This link joins shoulder and elbow of a large outdoor robot arm. Heights run from the shoulder axis toward the elbow. Outboard distances run from the plane of the two reducers' output faces, which both look outboard.
- Shoulder, height 0: output 300 in diameter, 12 M16 on 230. Elbow, height 1,250: output 245, 18 M12 on 180. Screws go in from outboard.
- A gas balancer pulls up to 32 kN on a 25 mm shoulder screw with M20 thread, 155 behind and 75 below the shoulder axis. Its 20 mm wide eye is centred 210 outboard, and its 40 mm rod sweeps past the shoulder.
- A cable bundle runs inside from height 400 to 900, through grommets for 102 mm holes on the reducers' side. Two M10 cable clamps sit near those holes.
- A mastering gauge sets each joint's zero. Its pins need a 6 mm hole, 8 deep, in the rim of each hub, 10 outboard: at the front of the shoulder hub and at the back of the elbow hub.
- With the arm level, the elbow passes on 3.8 kN and 3.6 kN m.
- Stiffness matters more than mass.
- 60 a year.

I cast it in ductile iron. A hollow beam, two hubs and a balancer boss come out as one piece, and iron is more than twice as stiff as aluminium in the same shape. At 60 a year, sand moulds with three cores suit it.

The beam is 146 thick with 14 mm walls. It narrows from 330 at the shoulder to 232 at height 900, as the moment falls. Stress is only about 10 MPa, so the size serves stiffness. The cable windows sit in the middle of the side wall, where bending stress is lowest.

Each hub has a 40 mm floor with a 5 mm recess that centres it on the reducer. Open cups on the outboard side let the screws in. Both seats lie in one plane, so one set-up mills them true to each other.

The balancer's screw has a 38 mm deep bored seat ahead of its thread, which takes the bending.

CAD program (CadQuery, mm):

```python
"""Upper arm. z is the height above the shoulder axis and x points forward. Outboard is -y, and the reducers' output faces lie at y = -140."""

import math
import cadquery as cq

PITCH = {10: 1.5, 20: 2.5}  # ISO 261
CLEAR = {12: 13.5, 16: 17.5}  # ISO 273 medium
SPOT = {12: 22, 16: 28}  # spot faces and counterbores
DRAFT = 2
CLAMP_D = 9  # holes by which castings are screwed to the machine table


def polar(r, angle):
    return r * math.cos(math.radians(angle)), r * math.sin(math.radians(angle))


def ring(pcd, count):
    """A bolt circle; it straddles the axes."""
    return [polar(pcd / 2, (180 + k * 360) / count) for k in range(count)]


UPPER_L = 1250
R2_HIGH = 100
R2 = (300, 16, ring(230, 12))  # output diameter, its screws and their places
R3 = (245, 12, ring(180, 18))
RECESS = 5
CHEEK = 40  # half thickness over the seats of motor and reducer
ARM_IN, ARM_MID, ARM_OUT = RECESS - CHEEK - R2_HIGH, -220, -300  # upper arm: inner face, parting and outer face
HUB_D, HUB_CUP, HUB_FLOOR = (400, 300), (296, 216), -180  # at shoulder and elbow
BEAM_ROWS, BEAM_T, BEAM_WALL = [(0, 330), (450, 270), (900, 232), (UPPER_L, 240)], 146, 14  # height and width
BEAM_ROOM, WINDOW_Z, WINDOW_D = (130, UPPER_L - 108), (400, 900), 100
BEAM_CLAMPS = [(x, z) for x in (-38, 38) for z in WINDOW_Z]
CRANK = (-155, -75)
BALANCER_FACE = -340
PIN_D, PIN_SEAT, PIN_THREAD = 25, 38, 34  # the balancer's shoulder screw, and the depths of its bored seat, which takes the bending, and of its thread
GAUGE_D, GAUGE_DEEP = 6, 8
GAUGES = [(1, 198, (-150, 0)), (-1, -148, (-150, UPPER_L))]  # side, x and (y, z)
CLIP_DEEP = 17
CLIPS = [(-92, 300), (-55, 815)]


def bore(d, a, b, spots):
    """Cylinders along y from a to b."""
    return cq.Workplane("XZ", origin=(0, a, 0)).pushPoints(spots).circle(d / 2).extrude(a - b)


def tapped(part, m, a, b, spots):
    """Blind threads from a to b, drilled three pitches deeper."""
    drill = round(m - PITCH[m] + 0.001, 1)
    return part.cut(bore(m, a, b, spots)).cut(bore(drill, a, b + math.copysign(3 * PITCH[m], b - a), spots))


def cone(d, a, b, spot):
    """A boss or recess of a casting: d at a, with draft toward b."""
    height = abs(b - a)
    return cq.Workplane(
        obj=cq.Solid.makeCone(
            d / 2,
            d / 2 - height * math.tan(math.radians(DRAFT)),
            height,
            cq.Vector(spot[0], a, spot[1]),
            cq.Vector(0, math.copysign(1, b - a), 0),
        )
    )


def beam_section(z, width, inset=0):
    w, t = width / 2 - inset, BEAM_T / 2 - inset
    top = w - t * math.tan(math.radians(2 * DRAFT))
    corners = [(w, ARM_MID), (top, ARM_MID + t), (-top, ARM_MID + t), (-w, ARM_MID), (-top, ARM_MID - t), (top, ARM_MID - t)]
    face = cq.Face.makeFromWires(cq.Wire.makePolygon([cq.Vector(x, y, z) for x, y in corners], close=True))
    rounded = [v for v in face.Vertices() if abs(v.Center().y - ARM_MID) > 1]
    return face.fillet2D(36 - inset, rounded).outerWire()


def beam_width(z):
    (z0, w0), (z1, w1) = next(pair for pair in zip(BEAM_ROWS, BEAM_ROWS[1:]) if z <= pair[1][0])
    return w0 + (w1 - w0) * (z - z0) / (z1 - z0)


def upper_arm_core():
    """The hollow of the beam, and the two windows through which the cables pass."""
    rows = (BEAM_ROOM[0], BEAM_ROWS[1][0], BEAM_ROWS[2][0], BEAM_ROOM[1])
    core = cq.Workplane(obj=cq.Solid.makeLoft([beam_section(z, beam_width(z), BEAM_WALL) for z in rows], True))
    for z, cup in zip((0, UPPER_L), HUB_CUP):
        core = core.cut(bore(cup + 56, ARM_OUT, ARM_IN, [(0, z)]))
    for z in WINDOW_Z:
        core = core.union(cone(WINDOW_D + 4, ARM_MID + 40, ARM_IN, (0, z)))
    return core


def upper_arm_casting():
    """Without its core."""
    casting = cq.Workplane(obj=cq.Solid.makeLoft([beam_section(z, w) for z, w in BEAM_ROWS], True))
    for z, hub in zip((0, UPPER_L), HUB_D):
        casting = casting.union(cone(hub, ARM_MID, ARM_IN, (0, z)))
        casting = casting.union(cone(hub, ARM_MID, ARM_OUT, (0, z)))
    return casting.union(cone(64, ARM_MID, BALANCER_FACE, CRANK))


arm = upper_arm_casting().cut(upper_arm_core())
for z, cup, (out, out_m, out_spots) in zip((0, UPPER_L), HUB_CUP, (R2, R3)):
    spots = [(u, z + v) for u, v in out_spots]
    # The cup in which the output screws of a reducer lie.
    arm = arm.cut(cone(cup, ARM_OUT, HUB_FLOOR - 2, (0, z)))
    arm = arm.cut(bore(out, ARM_IN, ARM_IN - RECESS, [(0, z)]))
    arm = arm.cut(bore(SPOT[out_m], HUB_FLOOR - 4, HUB_FLOOR, spots))
    arm = arm.cut(bore(CLEAR[out_m], HUB_FLOOR, ARM_IN, spots))
arm = arm.cut(bore(CLAMP_D, ARM_OUT, ARM_MID, BEAM_CLAMPS))

# balancer seat
arm = arm.cut(bore(PIN_D, BALANCER_FACE, BALANCER_FACE + PIN_SEAT, [CRANK]))
arm = tapped(arm, 20, BALANCER_FACE, BALANCER_FACE + PIN_SEAT + PIN_THREAD, [CRANK])

# gauge holes, which end in the drill's point, and the threads for the cable clamps
for side, x, (y, z) in GAUGES:
    inward = cq.Vector(-side, 0, 0)
    arm = arm.cut(cq.Workplane(obj=cq.Solid.makeCylinder(GAUGE_D / 2, GAUGE_DEEP + 2, cq.Vector(x + side * 2, y, z), inward)))
    arm = arm.cut(cq.Workplane(obj=cq.Solid.makeCone(GAUGE_D / 2, 0, 0.3 * GAUGE_D, cq.Vector(x - side * GAUGE_DEEP, y, z), inward)))
arm = tapped(arm, 10, ARM_MID + BEAM_T / 2, ARM_MID + BEAM_T / 2 - CLIP_DEEP, CLIPS)

result = arm
```
